Two of a toy quadcopter's four rotors turn anticlockwise, seen from above. They need this propeller, 200,000 a year.

Heights are in mm above the floor, on the rotor's axis:
- The drive ends in a collar at 41.5 and a hexagon, 3.6 across flats, from there to 47.5, narrowing upward by 0.6° a side. Keep 0.6 free above it.
- A 1.7 x 6 screw, head 3.2 across, holds the propeller from above and must reach down to 43.3.
- The body's roof comes up to 41 under the outer end of the sweep.
- Folded, the blades lie parallel to the next rotor's, middle lines 19.9 apart at the same height.

Duty:
- Hover: 0.37 N of lift at 4,700 rpm, with 5 mN·m to spend.
- Full throttle: 0.61 N at 6,000 rpm, with 8.4 mN·m.
- It will strike grass, walls and fingers.

The torque allows 5 mN·m x 492 rad/s = 2.5 W in a hover. At 140 mm diameter the ideal power for 0.37 N is 1.2 W, so blades that reach half the ideal will do. I therefore use that diameter, with two blades that can lie flat when folded.

The chord is 17 mm at its widest and reaches at most 8.8 mm from the middle line, so two folded blades need 17.6 of the 19.9 mm. The blades are set at 16 to 18° over most of their length, and thin from 1.7 mm at the root to 0.8 mm at the tip. Their lowest edge stays about 4 mm above the roof.

Strikes call for a tough, yielding plastic: moulded PP, with tip corners rounded 2.5 mm and no edge thinner than 0.6 mm.

The hub has a hexagonal socket with 0.15 mm of play, up to 48.1. Above it the screw's head seats at 49.3, down a 3.6 mm recess, on a 1.2 mm web.

The model, in FreeCAD:

```python
"""Propeller CCW."""

import FreeCAD as App
import Part
from FreeCAD import Vector
from math import cos, pi, radians, sin, sqrt, tan

DRAFT = 1
PLAY = 0.15  # of the socket on the drive's hexagon, across flats
SIDES = (1, -1)
CLEAR = 2
SINK = 3.6
DRIVE_FLATS = 3.6
DRIVE_TOP = 48.1
PROP_R, TIP_ROUND = 70, 2.5
HUB_BOTTOM, BULB_LOW, BULB_HIGH, HUB_TOP = 41.5, 46.9, 51.7, 55.5
STEM_D, BULB_D, DOME_D, PROP_SCREW_Z = 6.2, 8.8, 8.2, 49.3
DOME_R = 5
BLADE_ROOT, BLADE_STEP, CAMBER, BLADE_EDGE, BLADE_NOSE = 3, 8.5, 0.04, 0.6, 0.25
BLADE = [  # leading edge's y and z; trailing edge's y and z; thickness
    (2.8, 50.8, -2.8, 47.9, 1.7),
    (6.3, 51.4, -7, 47.1, 1.3),
    (7.9, 51.6, -8.8, 46.8, 1.1),
    (7.8, 51.6, -8.8, 46.8, 1),
    (7.3, 51.4, -8, 46.8, 0.9),
    (6.8, 51, -7.2, 46.7, 0.9),
    (6.2, 50.3, -6.3, 46.4, 0.8),
    (5.5, 49.4, -5.5, 46, 0.8),
    (4.8, 48.3, -4.8, 45.4, 0.8),
]


def slope(angle):
    return tan(radians(angle))


def polygon(flats, sides, z):
    r = flats / 2 / cos(pi / sides)
    points = [Vector(r * cos(2 * pi * k / sides), r * sin(2 * pi * k / sides), z) for k in range(sides)]
    return Part.makePolygon([*points, points[0]])


def spline(points):
    curve = Part.BSplineCurve()
    curve.interpolate(points)
    return curve.toShape()


def blade_sections(hand):
    """For each station: its radius, the camber line's three points and the thickness. Hand 1 lifts when it turns anticlockwise."""
    for k, (lead_y, lead_z, trail_y, trail_z, thick) in enumerate(BLADE):
        middle = (hand * (lead_y + trail_y) / 2, (lead_z + trail_z) / 2 + CAMBER * (lead_y - trail_y))
        yield BLADE_ROOT + k * BLADE_STEP, [(hand * lead_y, lead_z), middle, (hand * trail_y, trail_z)], thick


hand = 1

sections = []
for r, line, thick in blade_sections(hand):
    lead, middle, trail = (Vector(r, y, z) for y, z in line)
    inner = [lead + (middle - lead).normalize() * BLADE_NOSE, middle, trail + (middle - trail).normalize() * BLADE_NOSE]
    upper, lower = ([at + Vector(0, 0, way * t / 2) for at, t in zip(inner, (BLADE_EDGE, thick, BLADE_EDGE))] for way in SIDES)
    sections.append(Part.Wire([
        spline(upper),
        Part.Arc(upper[-1], trail, lower[-1]).toShape(),
        spline(lower[::-1]),
        Part.Arc(lower[0], lead, upper[0]).toShape(),
    ]))
blade = Part.makeLoft(sections, True, False, False, 8)

tip = BLADE[-1][0]
outline = [
    (0, -12), (PROP_R - 12, -12), (PROP_R - 12, -tip - 2), (PROP_R, -tip + 0.1),
    (PROP_R, tip - 0.1), (PROP_R - 12, tip + 2), (PROP_R - 12, 12), (0, 12),
]
points = [Vector(x, y, HUB_BOTTOM) for x, y in outline]
ends = Part.Face(Part.makePolygon([*points, points[0]])).extrude(Vector(0, 0, HUB_TOP - HUB_BOTTOM))
corners = [e for e in ends.Edges if e.CenterOfMass.x > PROP_R - 0.01 and e.BoundBox.ZLength > 1]
corners = [e for e in corners if e.BoundBox.YLength < 1]
ends = ends.makeFillet(TIP_ROUND, corners)
blade = blade.common(ends)

profile = [
    (SINK / 2 + 0.3, HUB_TOP), (0, HUB_TOP), (0, HUB_BOTTOM), (STEM_D / 2 - 0.1, HUB_BOTTOM),
    (STEM_D / 2, BULB_LOW - 1.5), (BULB_D / 2, BULB_LOW + 0.4), (BULB_D / 2, BULB_HIGH - 0.3), (DOME_D / 2, BULB_HIGH),
]
points = [Vector(x, 0, z) for x, z in profile]
chord = points[0] - points[-1]
sagitta = DOME_R - sqrt(DOME_R**2 - (chord.Length / 2) ** 2)
bulge = (points[0] + points[-1]) * 0.5 + Vector(chord.z, 0, -chord.x).normalize() * sagitta
edges = [Part.LineSegment(a, b).toShape() for a, b in zip(points, points[1:])]
edges.append(Part.Arc(points[-1], bulge, points[0]).toShape())
prop = Part.Face(Part.Wire(edges)).revolve(Vector(0, 0, 0), Vector(0, 0, 1), 360)

prop = prop.fuse([blade, blade.rotated(Vector(0, 0, 0), Vector(0, 0, 1), 180)]).removeSplitter()

flats = DRIVE_FLATS + PLAY
narrowing = 2 * (DRIVE_TOP - HUB_BOTTOM) * slope(DRAFT * 0.6)
socket = Part.makeLoft([polygon(flats, 6, HUB_BOTTOM), polygon(flats - narrowing, 6, DRIVE_TOP)], True, True)
prop = prop.cut(socket)

depth = HUB_TOP - PROP_SCREW_Z
sink = Part.makeCone(SINK / 2, SINK / 2 + depth * slope(DRAFT * 0.6), depth, Vector(0, 0, PROP_SCREW_Z))
clear = Part.makeCylinder(CLEAR / 2, PROP_SCREW_Z - DRIVE_TOP, Vector(0, 0, DRIVE_TOP))
prop = prop.cut([sink, clear])

result = prop.removeSplitter()
Part.show(result)
```
